One link of a monitor lift arm has two side ears with no web between them at its lower end. This part ties them together, so that they do not slide past each other when the arm is twisted.

- Datum: the link's hinge axis; x along the link, z upward.
- The ears are 2 mm steel, 21.6 mm apart inside. They run to x = 51.5 and down to z = -8.5.
- A spring fork 16 mm wide passes between the ears as the arm rises, with up to 0.55 mm of side float.
- The spring's 18 mm tube then comes down to about z = -6.
- With the arm at its lower stop, a 3 mm hex key must pass along the line from (16.4, 0) to (31.9, -15).
- Twist on the whole lift arm: 8.7 N m, in either direction.
- Indoors; 20,000 a year.

The tie has to pass under the spring, so it is a small U: two sides against the ears and a web below. In 2 mm S355 it is 21.6 mm wide outside and 17.6 mm inside, which leaves the fork 0.8 mm a side. The 18 mm tube needs more care: at the rivet lobes at x = 47, whose tops stand at z = 1, square edges leave it only about 0.4 mm a side, less than the float, so it can rub on them. The inner edges round these tops therefore have a 1 mm bevel at 45°, which gives the tube about 0.8 mm a side. Cutting the tops down instead would bring the edge too near the 3 mm rivets, whose centres lie 4.5 mm, or 1.5 diameters, below it.

The web's outer face is at z = -15, so its inner face clears the spring tube by about 7 mm. It runs from x = 25 to 42. The key would strike it, so a notch 8 mm wide with 3.5 mm corner radii is cut in to x = 35.5.

Each side has two rivet holes, 26.7 mm apart, so that the pair resists turning. They are countersunk from inside: a raised head there would take the fork's clearance. The necks between rivet lobes and web have rounded corners, since the twist reverses.

It is stamped in a progressive die, tumbled and zinc plated. The die coins the bevels before it trims the edges there.

The model, in CadQuery:

```python
"""Saddle. Riveted between the lower link's ears, which it ties together."""

import math

import cadquery as cq

PAD_HALF = 14
BUSH_T = 1
END_PLAY = 0.2
SHEET = 2
RIVETS, SADDLE_WEB, SADDLE_ENDS = ((20.5, 0), (47, -3.5)), -15, (25, 42)
KEY_NOTCH = (35.5, 8, 3.5)  # in the saddle's web, for the hex key: root, width and radius
RIVET_HOLE = 3.2
RIVET_SINK = 5.2
LOBE_BEVEL = 1  # at 45 degrees, inside the lobe tops at x = 47, for the spring tube
LOWER_HALF = PAD_HALF - BUSH_T - END_PLAY


def channel(side, half, web, t=SHEET):
    """The web of a sheet channel with its two bends. The web's outer face lies at z = web; side starts and ends on the bend."""
    root, x0, x1 = web + 2 * t, side[0][0], side[-1][0]
    c, k = half - 2 * t, math.sqrt(0.5)
    return (
        cq.Workplane("YZ", origin=(x0, 0, 0))
        .moveTo(-half, root)
        .threePointArc((-c - 2 * t * k, root - 2 * t * k), (-c, web))
        .lineTo(c, web)
        .threePointArc((c + 2 * t * k, root - 2 * t * k), (half, root))
        .lineTo(half - t, root)
        .threePointArc((c + t * k, root - t * k), (c, web + t))
        .lineTo(-c, web + t)
        .threePointArc((-c - t * k, root - t * k), (-half + t, root))
        .close()
        .extrude(x1 - x0)
    )


def plate(points, half, t=SHEET):
    """The side at +y, through (x, z) or (x, z, corner radius)."""
    body = cq.Workplane("XZ", origin=(0, half, 0)).polyline([p[:2] for p in points]).close().extrude(t)
    for x, z, radius in (p for p in points if len(p) == 3):
        body = body.edges(cq.selectors.NearestToPointSelector((x, half - t / 2, z))).fillet(radius)
    return body


def saddle_side():
    root, (x0, x1), ((ax, az), (bx, bz)), r = SADDLE_WEB + 2 * SHEET, SADDLE_ENDS, RIVETS, 4.5
    return [(x0, root), (x0, root + 2, 3), (ax - r, az - r, 3), (ax - r, az + r, 4), (ax + r, az + r, 3), (x0 + 5, bz, 3), (bx - 2 * r, bz, 3),
            (bx - r, bz + r, 3), (bx + r, bz + r, 4), (bx + r, bz - r - 0.5, 4), (x1, root + 2.5, 2), (x1, root)]


half = LOWER_HALF - SHEET

# The lobe beside the spring tube is bevelled on its own, so that the bevel stops short of the necks
blank, (lobe_x, lobe_z) = plate(saddle_side(), half), RIVETS[1]
zone = cq.Workplane("XY", origin=(lobe_x - 7, half, lobe_z - 0.5)).box(20, 3 * SHEET, 20, centered=(False, True, False))
lobe = blank.intersect(zone).faces("<Y").edges("not(<X or <Z)").chamfer(LOBE_BEVEL)

side = (
    blank.cut(zone)
    .union(lobe)
    .copyWorkplane(cq.Workplane("XZ", origin=(0, half - SHEET, 0)))
    .pushPoints(RIVETS)
    .cskHole(RIVET_HOLE, RIVET_SINK, 90)
)

notch_root, notch_width, notch_radius = KEY_NOTCH
notch = (
    cq.Workplane("XY", origin=(0, 0, SADDLE_WEB))
    .box(notch_root, notch_width, SHEET, centered=(False, True, False))
    .edges("|Z and >X")
    .fillet(notch_radius)
)

saddle = channel(saddle_side(), half, SADDLE_WEB).cut(notch).union(side).union(side.mirror("XZ"))

result = saddle
```
